Inside a servo, 20,000 a year, this floor locates the motor, sensor and gear axes; the datum is the output axis at the level of the motor's face, and the motor lies at y -19.55 with a 6 × 1 mm nose, two M1.6 threads at x ±5.5 and a 3.57 mm pinion reaching height 3.7. It carries a bearing of 6 mm bore on the output axis from height 6.1 to 9.1, loaded with up to 510 N at stall, a flanged 4.5 mm bush at y -10.85 with its thrust face at 2.25, and a 4 mm bush over the motor with its face at 7.2, inside a turning 7.6 mm recess; a 15.03 mm wheel at y -10.85, heights 2.45 to 3.45, must slide in from the side. Below, a sensor's face meets it at 0.7, with a 4.2 × 1.4 mm nose, its 3 mm shaft rising through the bearing and its screws at x ±6, through ears whose upper faces lie at -2.5; the metal pocket is 16.3 × 36.7 mm, centred at y -9.9, with its floor at 0.7, and the top cover presses on the corners at 4.1. The pocket's wall, a spigot, ends at 4.0, and outside it the cover's walls stand at x ±8.75 and y 9.05. Under the floor the metal opens into a 16.1 mm seat for the motor and a bay for the sensor, 15.8 mm wide and reaching y 8.2. Four 2 mm case screws pass the corners at x ±7.2, y 7.5 and -27.3. In steady work the case runs near 60 °C.

One moulding in PA66+PA6I/X with 50% glass fixes the lower ends of all three gear axes, so their distances there depend on the mould.

The plate is 1.4 mm thick and 0.1 mm clear of the pocket all round; six crush ribs centre it. The bearing sits on a 5.99 mm post with a 3.2 mm bore for the sensor's shaft. Just under the bearing the post bends with 510 N × 1.65 mm / 19.4 mm³ = 43 MPa. Below that it widens to a 9 mm foot, cut back on one side for the wheel, where I estimate up to 90 MPa; three 1 mm braces lead the force out to the cover's walls. Damp PA6-GF30 at 60 °C breaks near 80 MPa, so by that estimate a foot in it falls about 10 MPa short at stall. That is why I chose the PA66+PA6I/X with 50% glass: it holds over 120 MPa at that heat, at least 30 MPa more than the estimate. The mould is sized for this material's shrinkage; the model below gives the sizes of the finished part.

A 6.7 mm hood over the motor carries the upper bush inside the turning 7.6 mm recess. A window in it, and a gap in the plate's rim, let the wheel slide in. Two ribs under the plate, 2.7 mm deep, stiffen it beside the post and along the nearest 7.3 mm of that gap, which is 20.3 mm long.

The model, in FreeCAD:

```python
"""Gear deck, moulded in PA66+PA6I/X with 50% glass. Sizes are the finished part's; the mould adds the shrinkage. The origin is the middle of the case's base, z up; the brief's datum, on the output axis at the motor's face, lies at (0, 9.9, 22.6)."""

import math
import FreeCAD as App
import Part
from FreeCAD import Vector

WIDTH = 20
LENGTH = 40.4
BAND_TOP = 25.2
WALL = 1.25
DRAFT, PIN_DRAFT = 0.5, 0.7  # on walls; on core pins and bosses
EDGE = 0.3
PLAY, FIT = 0.05, 0.1  # a side: on pilots; between moulded and milled faces
SCREW_INSET = 2.8
SCREW_X, SCREW_Y = WIDTH / 2 - SCREW_INSET, LENGTH / 2 - SCREW_INSET
SPIGOT_INSET = WALL + FIT
SPIGOT_H = 1.4
SPIGOT_WALL = 0.5
OUTPUT_Y, LAST_CENTRES, OTHER_CENTRES = 9.9, 10.85, 8.7
CENTRE_Y = OUTPUT_Y - LAST_CENTRES
MOTOR_Y = CENTRE_Y - OTHER_CENTRES
WHEEL_Z = [25.05, 26.55, 33.65, 28.7]  # underside of each stage's wheel
PIN_BUSH_D = 4.5
JOURNAL_BUSH_D = 4
BUSH_L = 2.2
BUSH_PRESS = 0.04
BUSH_BOSS = 6.7
BUSH_FLANGE_D, BUSH_FLANGE_T = 5.3, 0.4  # of the pin bushes
DECK_BUSH_Z = 22.65
HOOD_BUSH_Z = 27.6
BEARING_W = 3
INNER_RING_D = 7.2
POST_D = 5.99
END_FLOAT = 0.15
INNER_RIB = 1
POCKET_INSET = SPIGOT_INSET + SPIGOT_WALL  # of the pocket milled for the deck
SCREW_WAY = 2.25
DECK_FOOT, DECK_UNDER, DECK_TOP, DECK_RIM = 22.6, 23.3, 24.7, BAND_TOP + SPIGOT_H + FIT  # the top cover's bosses stand on the rim
RIM_GAP = (-13, 7.3)  # the first wheel slides in through it
CRUSH_R, CRUSH_BITE = 0.5, 0.02  # six ribs centre the deck in its pocket
HOOD_BORE, HOOD_CEILING, HOOD_TOP = 4.6, 26.6, 29.65
FIRST_WHEEL_ROOM, POST_FOOT_D, POST_BORE, BRACE_PITCH, BRACE_TOP = 7.8, 9, 3.2, 3.4, 28.25
DECK_RIB_X, DECK_RIB_Y, DECK_RIB_H = 7.1, (0, 14.4), 2.7  # under the plate's edges, inside the bay
GATE_X, GATE_Y, GATE_NOTCH_D = 8.7, -2.5, 2.5  # the gate is cut off in a round notch of the plate's edge, clear of the pocket's wall
POT_POST_D, POT_PILOT, MOTOR_PAD_W, MOTOR_SCREW_HOLE = 3.4, 1.4, 3.8, 1.8
MOTOR_NOSE_D = 6
MOTOR_NOSE_H = 1
MOTOR_SCREW_X = 5.5
POT_H = 4.2
POT_EAR_X = 6
POT_EAR_T = 1
POT_NOSE_D = 4.2
POT_NOSE_H = 1.4


def lean(height, draft=DRAFT):
    return height * math.tan(math.radians(draft))


def tapered_bar(width, length, height, centre):
    """Drafted on all four sides; a negative height hangs it below its centre."""
    h = abs(height)
    s = lean(h)
    bar = Part.makeWedge(-width / 2, 0, -length / 2, -length / 2 + s, -width / 2 + s,
                         width / 2, h, length / 2, length / 2 - s, width / 2 - s)
    bar.rotate(Vector(0, 0, 0), Vector(1, 0, 0), math.copysign(90, height))
    bar.translate(centre)
    return bar


def corner_notches(radius, z, height):
    """Open to the corners, and round about the case screws."""
    notches = []
    for i in (-1, 1):
        for j in (-1, 1):
            corner = Vector(i * (SCREW_X + radius) - 2 * radius, j * (SCREW_Y + radius) - 2 * radius, z)
            notch = Part.makeBox(4 * radius, 4 * radius, height, corner)
            upright = [e for e in notch.Edges if e.BoundBox.XLength < 0.01 and e.BoundBox.YLength < 0.01]
            notches.append(notch.makeFillet(radius, upright))
    return notches


def hood_window():
    """Where the first wheel, slid in from the side, reaches into the motor hood."""
    height = HOOD_CEILING - DECK_FOOT
    window = Part.makeCylinder(BUSH_BOSS / 2, height, Vector(0, MOTOR_Y, DECK_FOOT))
    room = Part.makeBox(WIDTH, 2 * FIRST_WHEEL_ROOM, height, Vector(-WIDTH / 2, CENTRE_Y - FIRST_WHEEL_ROOM, DECK_FOOT))
    return window.common(room)


def deck_block(z, height, inset=0.0):
    x, y = (size / 2 - POCKET_INSET - FIT - inset for size in (WIDTH, LENGTH))
    block = Part.makeBox(2 * x, 2 * y, height, Vector(-x, -y, z))
    for notch in corner_notches(SCREW_WAY / 2 + inset, z, height):
        block = block.cut(notch)
    return block


bearing_z, post_top, pot_z = WHEEL_Z[3] - END_FLOAT, WHEEL_Z[3] + BEARING_W, DECK_UNDER - POT_H + POT_EAR_T

# post: carries the lower bearing
base = Vector(0, OUTPUT_Y, DECK_TOP)
post = Part.makeCone(POST_FOOT_D / 2, POST_FOOT_D / 2 - lean(BRACE_TOP - DECK_TOP, 2), BRACE_TOP - DECK_TOP, base)
post = post.fuse(Part.makeCone(INNER_RING_D / 2, INNER_RING_D / 2 - lean(bearing_z - DECK_TOP, 2), bearing_z - DECK_TOP, base))
flat_y = CENTRE_Y + FIRST_WHEEL_ROOM
wheel_side = Part.Face(Part.makePolygon([
    Vector(-WIDTH / 2, CENTRE_Y, DECK_TOP),
    Vector(-WIDTH / 2, flat_y - lean(bearing_z - DECK_TOP), DECK_TOP),
    Vector(-WIDTH / 2, flat_y, bearing_z),
    Vector(-WIDTH / 2, CENTRE_Y, bearing_z),
    Vector(-WIDTH / 2, CENTRE_Y, DECK_TOP),
])).extrude(Vector(WIDTH, 0, 0))
post = post.cut(wheel_side)
journal = Part.makeCylinder(POST_D / 2, post_top - EDGE - bearing_z, Vector(0, OUTPUT_Y, bearing_z))
journal_tip = Part.makeCone(POST_D / 2, POST_D / 2 - EDGE, EDGE, Vector(0, OUTPUT_Y, post_top - EDGE))
post = post.fuse(journal).fuse(journal_tip).removeSplitter()

# braces: they reach over the spigot, and lead the last mesh's force from the post into the cover's walls
brace_h = BRACE_TOP - DECK_TOP
reach = LENGTH / 2 - WALL - PLAY - OUTPUT_Y
bars = [tapered_bar(INNER_RIB, reach, brace_h, Vector(0, OUTPUT_Y + reach / 2, DECK_TOP))]
for side in (-1, 1):
    bars.append(tapered_bar(WIDTH - 2 * (WALL + PLAY), INNER_RIB, brace_h, Vector(0, OUTPUT_Y + side * BRACE_PITCH / 2, DECK_TOP)))
over_spigot = Part.makeBox(WIDTH, LENGTH, DECK_RIM - DECK_TOP, Vector(-WIDTH / 2, -LENGTH / 2, DECK_TOP))
over_spigot = over_spigot.cut(deck_block(DECK_TOP, DECK_RIM - DECK_TOP))
braces = []
for bar in bars:
    ends = [e for e in bar.Edges if e.Length < INNER_RIB and e.CenterOfMass.z > BRACE_TOP - 0.01]
    braces.append(bar.makeChamfer(EDGE, ends).cut(over_spigot))

# crush ribs
crush_ribs = []
x, y = (size / 2 - POCKET_INSET + CRUSH_BITE - CRUSH_R for size in (WIDTH, LENGTH))
for px, py in [(0, -y), (0, y)] + [(side * x, axis) for side in (-1, 1) for axis in (MOTOR_Y, OUTPUT_Y)]:
    tip = Part.makeCone(CRUSH_R - EDGE, CRUSH_R, EDGE, Vector(px, py, DECK_UNDER))
    rib = Part.makeCylinder(CRUSH_R, DECK_TOP - DECK_UNDER - EDGE, Vector(px, py, DECK_UNDER + EDGE))
    crush_ribs.append(tip.fuse(rib))

# deck
deck = deck_block(DECK_UNDER, DECK_TOP - DECK_UNDER)
deck = deck.cut(Part.makeCylinder(GATE_NOTCH_D / 2, DECK_TOP - DECK_UNDER, Vector(GATE_X, GATE_Y, DECK_UNDER)))

# rim
rim_h = DECK_RIM - DECK_TOP
rim = deck_block(DECK_TOP, rim_h).cut(deck_block(DECK_TOP, rim_h, INNER_RIB))
rim = rim.cut(Part.makeBox(WIDTH, RIM_GAP[1] - RIM_GAP[0], rim_h, Vector(-WIDTH / 2, RIM_GAP[0], DECK_TOP)))
deck = deck.fuse(rim).removeSplitter()

# bush boss, and the pad that the motor's face is screwed to
foot_h = DECK_UNDER - DECK_FOOT
boss = Part.makeCylinder(BUSH_BOSS / 2, foot_h, Vector(0, CENTRE_Y, DECK_FOOT))
pad = Part.makeCylinder(BUSH_BOSS / 2 + INNER_RIB, foot_h, Vector(0, MOTOR_Y, DECK_FOOT))
r = MOTOR_PAD_W / 2
a = Vector(-MOTOR_SCREW_X, MOTOR_Y - r, DECK_FOOT)
b = Vector(MOTOR_SCREW_X, MOTOR_Y - r, DECK_FOOT)
c = Vector(MOTOR_SCREW_X, MOTOR_Y + r, DECK_FOOT)
d = Vector(-MOTOR_SCREW_X, MOTOR_Y + r, DECK_FOOT)
slot = Part.Wire([
    Part.LineSegment(a, b).toShape(),
    Part.Arc(b, Vector(MOTOR_SCREW_X + r, MOTOR_Y, DECK_FOOT), c).toShape(),
    Part.LineSegment(c, d).toShape(),
    Part.Arc(d, Vector(-MOTOR_SCREW_X - r, MOTOR_Y, DECK_FOOT), a).toShape(),
])
pad = pad.fuse(Part.Face(slot).extrude(Vector(0, 0, foot_h))).removeSplitter()
deck = deck.fuse(boss).fuse(pad).removeSplitter()
for side in (-1, 1):
    deck = deck.cut(Part.makeCylinder(MOTOR_SCREW_HOLE / 2, DECK_TOP - DECK_FOOT, Vector(side * MOTOR_SCREW_X, MOTOR_Y, DECK_FOOT)))

# two ribs stiffen the plate beside the post and along part of the gap in the rim
for side in (-1, 1):
    centre = Vector(side * DECK_RIB_X, (DECK_RIB_Y[0] + DECK_RIB_Y[1]) / 2, DECK_UNDER)
    deck = deck.fuse(tapered_bar(INNER_RIB, DECK_RIB_Y[1] - DECK_RIB_Y[0], -DECK_RIB_H, centre))
for side in (-1, 1):
    ear = Vector(side * POT_EAR_X, OUTPUT_Y, pot_z)
    deck = deck.fuse(Part.makeCone(POT_POST_D / 2 - lean(POT_H), POT_POST_D / 2, DECK_UNDER - pot_z, ear))
    deck = deck.cut(Part.makeCylinder(POT_PILOT / 2, DECK_TOP - pot_z, ear))
deck = deck.removeSplitter()

for piece in [post] + braces + crush_ribs:
    deck = deck.fuse(piece)
deck = deck.removeSplitter()
base = Vector(0, OUTPUT_Y, DECK_UNDER)
deck = deck.cut(Part.makeCylinder(POT_NOSE_D / 2 + PLAY, POT_NOSE_H + PLAY, base))
deck = deck.cut(Part.makeCone(POST_BORE / 2 + lean(post_top - DECK_UNDER), POST_BORE / 2, post_top - DECK_UNDER, base))

# the motor hood carries the second gear's lower bush
hood = Part.makeCylinder(BUSH_BOSS / 2, HOOD_CEILING - DECK_TOP, Vector(0, MOTOR_Y, DECK_TOP))
hood = hood.fuse(Part.makeCone(BUSH_BOSS / 2, BUSH_BOSS / 2 - lean(HOOD_TOP - HOOD_CEILING, PIN_DRAFT), HOOD_TOP - HOOD_CEILING, Vector(0, MOTOR_Y, HOOD_CEILING)))
deck = deck.fuse(hood).removeSplitter()
base = Vector(0, MOTOR_Y, DECK_FOOT)
deck = deck.cut(Part.makeCylinder(MOTOR_NOSE_D / 2 + PLAY / 2, MOTOR_NOSE_H + FIT, base))
deck = deck.cut(Part.makeCone(MOTOR_NOSE_D / 2 + EDGE, MOTOR_NOSE_D / 2, EDGE, base))
deck = deck.cut(Part.makeCone(HOOD_BORE / 2 + lean(HOOD_CEILING - DECK_FOOT), HOOD_BORE / 2, HOOD_CEILING - DECK_FOOT, base))
deck = deck.cut(hood_window())
seat = JOURNAL_BUSH_D - BUSH_PRESS
deck = deck.cut(Part.makeCylinder(seat / 2, HOOD_TOP - HOOD_BUSH_Z, Vector(0, MOTOR_Y, HOOD_BUSH_Z)))
deck = deck.cut(Part.makeCone(seat / 2, seat / 2 + EDGE / 2, EDGE, Vector(0, MOTOR_Y, HOOD_TOP - EDGE)))

flange_z = DECK_BUSH_Z + BUSH_L - BUSH_FLANGE_T
deck = deck.cut(Part.makeCylinder((PIN_BUSH_D - BUSH_PRESS) / 2, DECK_TOP - DECK_FOOT, Vector(0, CENTRE_Y, DECK_FOOT)))
deck = deck.cut(Part.makeCylinder(BUSH_FLANGE_D / 2 + PLAY, DECK_TOP - flange_z, Vector(0, CENTRE_Y, flange_z)))

result = deck.removeSplitter()
Part.show(result)
```
